Electronic units, cable boxes and two pipe brackets are fixed to the foam-cored floors of a test vehicle from one side only, where no nut can be reached. Each M5 screw needs a fixed thread within the floor, in the 10.4 mm between its metal faces; the foam itself is 10.2 mm thick and may see 1 MPa in shear. The worst point is a bracket that overhangs its screws and pulls with 0.4 kN when the vehicle lands. Eighteen a year are needed.

With no access behind, the thread has to be in the insert itself. I tap M5 right through a plain cylinder of 6061 aluminium. Its full 10.4 mm length is two screw diameters of thread, which is ample for 0.4 kN in this metal, and a through thread lets screws of different lengths be used.

The outside is 14 mm. The foam then sees 400 / (3.14 x 14 x 10.2) = 0.89 MPa at the worst point, within its limit, and the faces that lap over the insert's ends help as well.

The insert fills the space from face to face, so tightening a screw does not squeeze the foam. It is drilled, tapped and parted off from bright bar, then tumbled.

CAD program (OpenSCAD, mm):

```openscad
// Tapped insert.

$fn = 96;

panel = 11;
skin = 0.3;
core = panel - 2 * skin;
insert_d = 14;
inside = 5;
eps = 0.01;

module round_bar(d, z0, z1) {
    translate([0, 0, z0])
        cylinder(d = d, h = z1 - z0);
}

difference() {
    round_bar(insert_d, 0, core);
    round_bar(inside, -eps, core + eps);
}
```
